On top of a juicer's lever there is a round hole through which a wire clip is fitted, and this part closes it, keeps juice out and holds the clip down in its recess. The hole is 19.0 mm across at its seat and widens by 2.5° a side up to the lever's top face, 7 mm higher; its wall has two opposite windows, about 5.6 mm wide, open from the seat to 3 mm above it and out to 11.3 mm from the axis. A stem 12 mm across stands 4.2 mm above the seat in the middle and must stay free. It is pushed in by hand, without tools or glue, and wiped with a wet cloth; 100,000 are needed each year.

Closing a painted, slightly varying hole by hand calls for something soft, so this is a TPE moulding. It is 0.6 mm larger than the hole and has the same 2.5° taper: pushing it down squeezes it all round, which shuts the joint.

Friction on a taper would let it creep out, so two barbs, 5 mm wide, snap into the windows. They stand about 1 mm beyond the hole's wall and end 0.2 mm below the windows' upper edge. Two slides free them in the mould.

The top is 2 mm thick and ends flush with the lever. Below it a pocket, 14 mm wide and 5 mm deep, clears the stem by 0.8 mm in height. The ring round the pocket stands on the seat, over the clip's bend and the ends of its legs.

The part in FreeCAD (millimetres):

```python
"""Cap."""

import FreeCAD as App
import Part
from FreeCAD import Vector
import math

THIN = 2
PLAY = 0.2
DRAFT = 1
LEVER_H = 72.5
BOSS_D = 27.5
SEAT_Z = 65.5
CAP_D = 19
CAP_DRAFT = 2.5
CATCH_H = 3


def slope(angle):
    return math.tan(math.radians(angle))


def post(d, root, tip, draft=DRAFT):
    """A boss or a cored hole along Z, d across at its tip and wider toward its root."""
    height = abs(tip - root)
    return Part.makeCone(d / 2 + height * slope(draft), d / 2, height, Vector(0, 0, root), Vector(0, 0, tip - root))


high, r = LEVER_H - SEAT_Z, CAP_D / 2

# two barbs
barbs = Part.makeCone(r, r + 1.1, CATCH_H - 0.9)
barbs = barbs.fuse(Part.makeCylinder(r + 1.1, 0.9 - PLAY, Vector(0, 0, CATCH_H - 0.9)))
barbs = barbs.common(Part.makeBox(5, BOSS_D, high, Vector(-5 / 2, -BOSS_D / 2, 0)))

cap = post(CAP_D + 0.6, high, 0, CAP_DRAFT).fuse(barbs)
cap = cap.cut(post(CAP_D - 5, 0, high - THIN)).removeSplitter()

result = cap
Part.show(result)
```
